- Inner half of a toy's right leg; it joins the leg to its hip shaft.
- Datum: the floor under the leg's seam; s inward to the body, y back, z up.
- Hip shaft, axis z 74: shoulder at s 7.3, then a 12.2 mm end 3.6 mm long with flats 9.8 mm apart. Its end has screw pilots at z 74 ±3.9 and, between them, a 6.4 x 3.2 mm passage for a motor plug.
- Two 2.5 mm steel rods, fixed in the torso at (y, z) = (±6.5, 66), enter through this half. Steel stays hang on them at s 4.6 to 5.6 and run down to the foot.
- The leg must stop at 8° each way.
- Outer half: 4.6 mm posts 0.8 mm over the seam at (-17.3, 38.3) and (16.3, 38.3); a screw arrives at (-11, 73.6).
- Ankle: 5 mm pin at z 23; foot face at s 19. The pin's 15 mm cap is glued to this half at s 23.6, on a seat that leans 6° to face slightly up.
- Loads: 67 N sideways, 61 mm below the hip; 0.45 N m twist.
- 200,000 a year.

The sideways pull governs: 67 x 61 is 4.1 N m, all of it through the hip joint. I form a keyed socket for the shaft's end with a floor 3.2 mm thick, and two 2.3 x 10 screws through it grip 6.8 mm of shaft. Prying over about 9.3 mm, from the screw to where the shaft's end bears, puts some 440 N on one screw. A web 1.8 mm thick therefore ties the socket to the walls in front and behind, and a 1.2 mm spine runs down between the stays to z 52.

Even so, moulded ABS has little to spare here. I expect local yielding round those screws, and first samples must show how much.

The rods pass through curved slots 2.9 mm wide, centred on the hip. Their ends are the 8° stops: 0.45 N m at 10.3 mm is 44 N on a steel rod. The wall is 1.4 mm, and the screw tubes, ankle hole and slots all draw inward, so the mould stays simple.

CAD program (CadQuery, mm):

```python
"""Right leg inner."""

import math
import cadquery as cq

WALL = 1.8
LIMB_WALL = 1.4
RIB = 1.2
SKIN_DRAFT, RIB_DRAFT = 2, 0.6
PLAY = 0.1
POST_D = 4.6
PILOT_D = 1.85
CLEAR_D = 2.5
SHORT_PILOT = 5.5
WELL_D, TUBE_D, WELL_FLOOR, SPIGOT = 4.8, 7, 1.6, 0.8  # a screw sits in a well, whose foot takes the post of the other half
HIP_Z = 74
ANKLE_Z = 23
ROD_Z, ROD_D = 66, 2.5
ROD_YS = (-6.5, 6.5)
HIP_SWING = 8
HIP_D = 12.5
HIP_FLATS, HIP_KEY, HIP_FLOOR, HIP_SCREW_Z = 9.8, 3.6, 3.2, 3.9  # 67 N sideways at the foot is 32 MPa in the shaft and 440 N on one of its two screws
PLUG_WAY = (6.4, 3.2, 0.8)  # between those screws; the motor's plug passes it
RUN = 0.2  # play of a moulded pivot
BALL_Z, LEG_FACE = 70, 7.3
HIP_BALL = [(LEG_FACE, 12, 1.6), (0, 12.4, 0), (-13, 11.9, 11.3)]
THIGH = [(45, 13.3, 13.6, 0.68), (52, 13.3, 13.7, 0.68), (57, 12.6, 13.1, 0.68), (62, 10.3, 10.9, 0.68), (66, 7, 7.6, 0.66)]
THIGH_TRIM = [(LEG_FACE, 72, 0), (-10, 72, 0), (-10, 40, 0), (20, 40, 0), (20, 51.4, 0), (LEG_FACE, 59.8, 0)]
BELL = [(5, 25.6, 22.4, 0.66), (14, 26, 23.4, 0.67), (23, 25.4, 23.3, 0.68), (31, 23.8, 22.2, 0.66), (40, 20.1, 19, 0.61), (49.5, 13.6, 13.6, 0.6), (53, 10.5, 11, 0.6)]
BELL_TRIM = [(-32, 70, 0), (-32, 46, 0), (-12.4, 8.8, 0.6), (-6.5, 14, 6), (11, 13, 3), (15.6, 27, 10), (18.6, 36.8, 3), (32, 38, 0), (32, 70, 0)]
ARCH, ARCH_Z, ARCH_BACK = (22.1, 23.3), 8.3, 7  # half width and height of the opening over the toe, its middle, and how far in front of the ankle it ends
CUFF, CUFF_MIDDLE, CUFF_LEAN, CUFF_RISE, CUFF_BEVEL = (23.8, 30), 16.5, 25, 1.5, (35, 15)  # its edge is an ellipse that leans forward, bevelled at the sides and on top
HIP_SCREW, SCOOP_D = (-11, 73.6), 7.6
SPINE_Z = 52  # a web ties the hip's socket to the ball's wall, and a spine runs from it between the stays down to this height
LEG_SCREWS = [(-17.3, 38.3), (16.3, 38.3)]
ANKLE_D = 15
ANKLE_SEAT = 23.6
ANKLE_TILT = 6
ANKLE_PIN = 5
ANKLE_FACE = 19


def tan(degrees):
    return math.tan(math.radians(degrees))


def polar(radius, degrees):
    return radius * math.cos(math.radians(degrees)), radius * math.sin(math.radians(degrees))


def oblong(u0, u1, v0, v1):
    return [(u0, v0, 0), (u1, v0, 0), (u1, v1, 0), (u0, v1, 0)]


def outline(drawing, points, grow=0):
    """A closed outline, offset by grow: counterclockwise corners (u, v, radius) joined by lines."""
    spots = [cq.Vector(u, v, 0) for u, v, _ in points]
    for i, (_, _, radius) in enumerate(points):
        a, b, c = spots[i - 1], spots[i], spots[(i + 1) % len(spots)]
        into, out = (b - a).normalized(), (c - b).normalized()
        tip = b + (into + out).cross(cq.Vector(0, 0, 1)) * (grow / (1 + into.dot(out)))
        turn = math.atan2(into.cross(out).z, into.dot(out))
        if radius:
            radius = max(radius + grow * math.copysign(1, turn), 0.2)
        leg = radius * abs(math.tan(turn / 2))
        start = tip - into * leg
        drawing = drawing.lineTo(start.x, start.y) if i else drawing.moveTo(start.x, start.y)
        if radius:
            middle = tip + (out - into).normalized() * (radius * (1 / math.cos(turn / 2) - 1))
            end = tip + out * leg
            drawing = drawing.threePointArc((middle.x, middle.y), (end.x, end.y))
    return drawing.close()


def prism(points, x0, x1, draft, grow=0):
    """The outline at x0 carried to x1; it narrows on the way (widens, if the draft is negative)."""
    start = outline(cq.Workplane("YZ", origin=(x0, 0, 0)), points, grow)
    end = outline(cq.Workplane("YZ", origin=(x1, 0, 0)), points, grow - (x1 - x0) * tan(draft))
    return cq.Workplane(obj=cq.Solid.makeLoft([start.val(), end.val()], True))


def rib(y0, y1, z0, z1, x0, x1):
    """A rib with its tip at x0, drafted toward its root at x1."""
    return prism(oblong(y0, y1, z0, z1), x0, x1, -RIB_DRAFT)


def peg(y, z, d, x0, x1, draft=0):
    """A round of diameter d at x0 that runs to x1; with a draft it narrows on the way (widens, if negative)."""
    length = x1 - x0
    if draft:
        solid = cq.Solid.makeCone(d / 2, d / 2 - length * tan(draft), length)
    else:
        solid = cq.Solid.makeCylinder(d / 2, length)
    place = cq.Location(cq.Plane(origin=(x0, y, z), xDir=(0, 0.8, 0.6), normal=(1, 0, 0)))
    return cq.Workplane(obj=solid.moved(place))


def beyond():
    """All that lies past the parting."""
    return cq.Workplane("YZ").box(600, 600, 300, centered=(True, True, False))


def blend(rows):
    """A curve from 0 to 1 through rows of numbers that never overshoots them."""
    steps = [max(math.dist(a[:2], b[:2]), abs(a[2] - b[2])) for a, b in zip(rows, rows[1:])]
    rates = [[(q - p) / h for p, q in zip(a, b)] for a, b, h in zip(rows, rows[1:], steps)]
    slopes = [[2 * p * q / (p + q) if p * q > 0 else 0 for p, q in zip(a, b)] for a, b in zip(rates, rates[1:])]
    slopes = [rates[0], *slopes, rates[-1]]

    def row(share):
        s, k = share * sum(steps), 0
        while k < len(steps) - 1 and s > steps[k]:
            s, k = s - steps[k], k + 1
        t, h = s / steps[k], steps[k]
        return [(1 + 2 * t) * (1 - t) ** 2 * a + t * (1 - t) ** 2 * h * p + t * t * (3 - 2 * t) * b + t * t * (t - 1) * h * q for a, b, p, q in zip(rows[k], rows[k + 1], slopes[k], slopes[k + 1])]
    return row


def pod(rows, grow=0, count=16):
    """Half of a smooth body, offset by grow, from rows (z, half width, depth, fullness). A fullness of 0.55 is an ellipse, 0.9 nearly square."""
    row = blend(rows)

    def spot(share, turn):
        z, half, depth, full = row(share)
        hand, t = (-1, turn) if turn <= 1 else (1, 2 - turn)
        weights = ((1 - t) ** 3, 3 * t * (1 - t) ** 2, 3 * t * t * (1 - t), t ** 3)
        widths = (half, half - full * depth * tan(SKIN_DRAFT), half * full, 0)
        depths = (0, full * depth, depth, depth)
        return cq.Vector(sum(f * x for f, x in zip(weights, depths)), hand * sum(f * y for f, y in zip(weights, widths)), z)

    def normal(share, turn):
        return (spot(share, turn + 0.002) - spot(share, turn - 0.002)).cross(spot(share + 0.002, turn) - spot(share - 0.002, turn)).normalized()

    wires = []
    for i in range(count):
        share = i / (count - 1)
        points = [spot(share, k / 6) + normal(share, k / 6) * grow for k in range(-1, 14)]
        if i in (0, count - 1):
            level = sum(p.z for p in points) / len(points)
            points = [cq.Vector(p.x, p.y, level) for p in points]
        curve = cq.Edge.makeSpline(points, parameters=list(range(len(points))))
        wires.append(cq.Wire.assembleEdges([curve, cq.Edge.makeLine(points[-1], points[0])]))
    return cq.Workplane(obj=cq.Solid.makeLoft(wires)).intersect(beyond())


def bell(grow=0):
    return pod(BELL, grow)


def thigh(grow=0):
    trim = outline(cq.Workplane("XZ"), THIGH_TRIM, grow).extrude(20, both=True)
    return pod(THIGH, grow, 10).intersect(trim)


def hip_ball(grow=0):
    plane = cq.Plane(origin=(0, 0, BALL_Z), xDir=(1, 0, 0), normal=(0, 1, 0))
    profile = HIP_BALL + [(HIP_BALL[-1][0], grow, 0), (LEG_FACE, grow, 0)]  # closes on the axis
    return outline(cq.Workplane(plane), profile, grow).revolve(360, (0, 0, 0), (1, 0, 0)).intersect(beyond())


def cuff(grow=0):
    """The raised band round the arch."""
    out, rise = polar(1, CUFF_LEAN)
    front, up = cq.Vector(0, -out, -rise), cq.Vector(0, -rise, out)
    rings = []
    for w in (-4, 24):
        wide, high = (half + w * tan(angle) + grow / math.cos(math.radians(angle)) for half, angle in zip(CUFF, CUFF_BEVEL))
        rings.append(cq.Wire.makeEllipse(high, wide, up * CUFF_MIDDLE + front * w, front * -1, up * -1))
    return bell(CUFF_RISE + grow).intersect(cq.Workplane(obj=cq.Solid.makeLoft(rings, True)))


def arch():
    """It blunts the cuff's edge over the toe, and tapers its two points."""
    return cq.Workplane("XZ", origin=(0, -ARCH_BACK, ARCH_Z)).ellipse(*ARCH, rotation_angle=180).extrude(30 - ARCH_BACK)


def leg_skin(grow=0):
    return bell(grow).union(cuff(grow)).union(thigh(grow)).union(hip_ball(grow))


def ankle_pad():
    """The seat of an ankle cap, leaning with the flare."""
    out, up = polar(1, ANKLE_TILT)
    seat = cq.Plane(origin=(ANKLE_SEAT, 0, ANKLE_Z), xDir=(0, 1, 0), normal=(out, 0, up))
    return peg(0, ANKLE_Z, ANKLE_D + 0.6, 18, 27, 1).cut(cq.Workplane(seat).box(40, 40, 20, centered=(True, True, False)))


def hip_socket():
    """Keyed, for the end of the hip shaft."""
    floor = LEG_FACE - HIP_KEY
    flats = prism(oblong(-HIP_FLATS / 2, HIP_FLATS / 2, HIP_Z - HIP_D, HIP_Z + HIP_D), floor - 1, 13, -RIB_DRAFT, 0.02)
    return peg(0, HIP_Z, HIP_D - RUN, floor, 12, -RIB_DRAFT).intersect(flats)


def rod_slot(y):
    """A rod's way through the inner wall; its ends stop the hip."""
    reach = math.hypot(y, ROD_Z - HIP_Z)
    middle = math.degrees(math.atan2(ROD_Z - HIP_Z, y))
    swing = HIP_SWING - math.degrees(0.18 / reach)
    near, far = reach - (ROD_D + 0.4) / 2, reach + (ROD_D + 0.4) / 2
    return (
        cq.Workplane("YZ", origin=(5.5, 0, HIP_Z))
        .moveTo(*polar(near, middle - swing))
        .threePointArc(polar(near, middle), polar(near, middle + swing))
        .tangentArcPoint(polar(far, middle + swing), relative=False)
        .threePointArc(polar(far, middle), polar(far, middle - swing))
        .tangentArcPoint(polar(near, middle - swing), relative=False)
        .close()
        .extrude(4.5)
    )


# the skin
half = bell().union(cuff()).intersect(prism(BELL_TRIM, 0, 30, RIB_DRAFT))
half = half.union(thigh()).union(hip_ball()).union(ankle_pad())
half = half.union(peg(*HIP_SCREW, SCOOP_D - 0.4, 0, LEG_FACE - 0.3, 1))

# the room inside, but for the ribs and bosses that stand in it
back = LEG_FACE - HIP_KEY - HIP_FLOOR
ankle = peg(0, ANKLE_Z, ANKLE_PIN + 3.4, ANKLE_FACE + RUN, 30, -RIB_DRAFT)
cup = peg(0, HIP_Z, HIP_D + 2.2, back, 12, -RIB_DRAFT)
web = rib(HIP_SCREW[0], -HIP_SCREW[0] + RIB, HIP_Z - WALL / 2, HIP_Z + WALL / 2, back, 12)
spine = rib(-RIB / 2, RIB / 2, SPINE_Z, HIP_Z, back, 24)
lug = peg(*HIP_SCREW, POST_D + 0.4, 0, 10, -RIB_DRAFT)
tubes = [peg(y, z, TUBE_D, 0, 40, -RIB_DRAFT) for y, z in LEG_SCREWS]
room = leg_skin(-LIMB_WALL)
for standing in (ankle, cup, web, spine, lug, *tubes):
    room = room.cut(standing)
half = half.cut(room)

# the hip's socket, its screws, the plug's way and the rods' slots
half = half.cut(hip_socket())
for s in (-1, 1):
    half = half.cut(peg(0, HIP_Z + s * HIP_SCREW_Z, CLEAR_D, 0, 6))
plug_width, plug_height, plug_radius = PLUG_WAY
half = half.cut(
    cq.Workplane("YZ", origin=(0, 0, HIP_Z))
    .box(plug_width, plug_height, 6, centered=(True, True, False))
    .edges("|X")
    .fillet(plug_radius)
)
for y in ROD_YS:
    half = half.cut(rod_slot(y))
half = half.cut(peg(*HIP_SCREW, PILOT_D + 0.06, -0.5, SHORT_PILOT, 0.5))

# the well for each screw's head, the hole for its shank and the socket for the post
for y, z in LEG_SCREWS:
    half = half.cut(peg(y, z, WELL_D, WELL_FLOOR + SPIGOT, 40, -RIB_DRAFT))
    half = half.cut(peg(y, z, CLEAR_D, SPIGOT - 0.5, 3 + SPIGOT))
    half = half.cut(peg(y, z, POST_D + RUN, -0.01, SPIGOT))

half = half.cut(arch()).cut(peg(0, ANKLE_Z, ANKLE_PIN + PLAY, 15, 30))

result = half
```
